This part fixes a swivelling bench vise to the bench and is the track it turns on. Heights are from the bench, diameters about the swivel axis.

- Bench: M10 bolts on a 188 mm circle, at three of four quarter-turn positions. The fourth is blocked.
- Vise foot: a flat ring, 134 mm inside and 150 outside, rests on this part at height 22.
- Clamp ring below: a flange of 143 mm from height 2 to 13, which pulls up against this part, and above it a step of 133.7 mm that passes through to the foot and is the pivot. A 0.8 mm radius joins step and flange.
- The ring sinks 0.3 mm when slackened, and must then turn freely.
- Load: the foot and ring pinch this part with 7 kN in all, and friction on both faces resists 127 N m.
- Workshop air, filings, some damp.
- 4,000 a year.

The part is a ring with a lip that can be pinched from both sides, plus three feet for the bolts. Grey iron suits the compression and the dry friction. It is sand cast, turned on both sides, drilled in a jig and painted outside the working faces.

The bore is 134 mm, which gives the ring's step 0.3 mm of play. A 144 mm recess from below clears the flange by 0.5 mm all round and leaves a lip 9 mm thick. The lip's lower edge has a 1 mm chamfer, because a sharp one would ride on the ring's 0.8 mm radius. Outside the recess about 7 mm of wall stands on the bench.

The ears are 13 mm high with 11 mm holes, and widen towards the ring. At a radius of 94 mm the holes leave room for an M10 washer beside the wall. The mould parts at height 11, below the ears' rounded upper edge, with draft both ways.

CAD program (CadQuery, mm):

```python
"""Base."""

from math import acos, cos, degrees, hypot, radians, sin, tan
import cadquery as cq

DRAFT, STOCK, EDGE, BLEND = 1.2, 2, 1.5, 2  # castings: degrees from the parting, machining stock, outer and inner radius
FOOT_D = 150
BASE_D, BASE_H, SHOULDER_Z, BASE_PARTING = 158, 22, 16, 11
EAR_AT, EAR_R, EAR_H, EAR_ARC, BENCH_HOLE = 94, 12, 13, 144, 11  # ISO 273 holes for M10 bench bolts
EARS = (-90, 0, 90)
EAR_ROOT_R = 6
BORE_D, RECESS_D, LIP_Z = 134, 144, 13
LIP_CHAMFER = 1


def on_arc(centre_r, centre_angle, radius, angle):
    """A point on an arc whose centre is given in polar coordinates."""
    c, a = radians(centre_angle), radians(angle)
    return (centre_r * cos(c) + radius * cos(a), centre_r * sin(c) + radius * sin(a))


def plan(z):
    """The outline of the disc and its ears at height z, drawn in by the draft from the parting."""
    inset = abs(z - BASE_PARTING) * tan(radians(DRAFT))
    disc, tip, root = BASE_D / 2 - inset, EAR_R - inset, EAR_ROOT_R + inset
    turn = EAR_ARC / 2
    root_at = BASE_D / 2 + EAR_ROOT_R
    swing = turn - degrees(acos((EAR_AT * cos(radians(turn)) + EAR_R + EAR_ROOT_R) / root_at))
    middle = (swing + turn) / 2

    outline = cq.Workplane("XY", origin=(0, 0, z)).moveTo(*on_arc(0, 0, disc, EARS[0] - swing))
    for a, following in zip(EARS, (*EARS[1:], EARS[0] + 360)):
        outline = (
            outline
            .threePointArc(
                on_arc(root_at, a - swing, root, a + 180 - middle),
                on_arc(root_at, a - swing, root, a + 180 - turn),
            )
            .lineTo(*on_arc(EAR_AT, a, tip, a - turn))
            .threePointArc(on_arc(EAR_AT, a, tip, a), on_arc(EAR_AT, a, tip, a + turn))
            .lineTo(*on_arc(root_at, a + swing, root, a + 180 + turn))
            .threePointArc(
                on_arc(root_at, a + swing, root, a + 180 + middle),
                on_arc(root_at, a + swing, root, a + 180 + swing),
            )
            .threePointArc(
                on_arc(0, 0, disc, (a + following) / 2),
                on_arc(0, 0, disc, following - swing),
            )
        )
    return outline.close().val()


def drafted(z0, z1):
    return cq.Workplane(obj=cq.Solid.makeLoft([plan(z0), plan(z1)], True))


def in_ear_crease(edge):
    middle = edge.positionAt(0.5)
    return abs(middle.z - EAR_H) < 0.01 and abs(hypot(middle.x, middle.y) - BASE_D / 2) < 0.1


def base_casting():
    """The base without its bore, with stock on both faces; it is parted under the rounded edge of its ears."""
    lean = tan(radians(DRAFT))
    ears = drafted(BASE_PARTING, EAR_H).faces(">Z").edges().fillet(EDGE)

    crease = (BASE_D / 2 - (SHOULDER_Z - BASE_PARTING) * lean, SHOULDER_Z)
    side = (
        cq.Sketch()
        .polygon([
            (0, BASE_PARTING),
            (BASE_D / 2, BASE_PARTING),
            crease,
            (FOOT_D / 2 - 1, BASE_H + STOCK),
            (0, BASE_H + STOCK),
            (0, BASE_PARTING),
        ])
        .vertices(cq.selectors.NearestToPointSelector((*crease, 0)))
        .fillet(4)
    )
    shoulder = cq.Workplane("XZ").placeSketch(side).revolve(360, (0, 0, 0), (0, 1, 0))

    return (
        drafted(-STOCK, BASE_PARTING)
        .union(shoulder)
        .union(ears)
        .edges()
        .filter(in_ear_crease)
        .fillet(BLEND)
    )


bore = (
    cq.Workplane("XZ")
    .polyline([
        (0, 0),
        (RECESS_D / 2, 0),
        (RECESS_D / 2, LIP_Z),
        (BORE_D / 2 + LIP_CHAMFER, LIP_Z),
        (BORE_D / 2, LIP_Z + LIP_CHAMFER),
        (BORE_D / 2, BASE_H),
        (0, BASE_H),
    ])
    .close()
    .revolve(360, (0, 0, 0), (0, 1, 0))
)
bench_holes = (
    cq.Workplane("XY")
    .pushPoints([on_arc(0, 0, EAR_AT, a) for a in EARS])
    .circle(BENCH_HOLE / 2)
    .extrude(EAR_H)
)

result = (
    base_casting()
    .intersect(cq.Workplane("XY").box(2 * BASE_D, 2 * BASE_D, BASE_H, centered=(True, True, False)))
    .cut(bore)
    .cut(bench_holes)
)
```
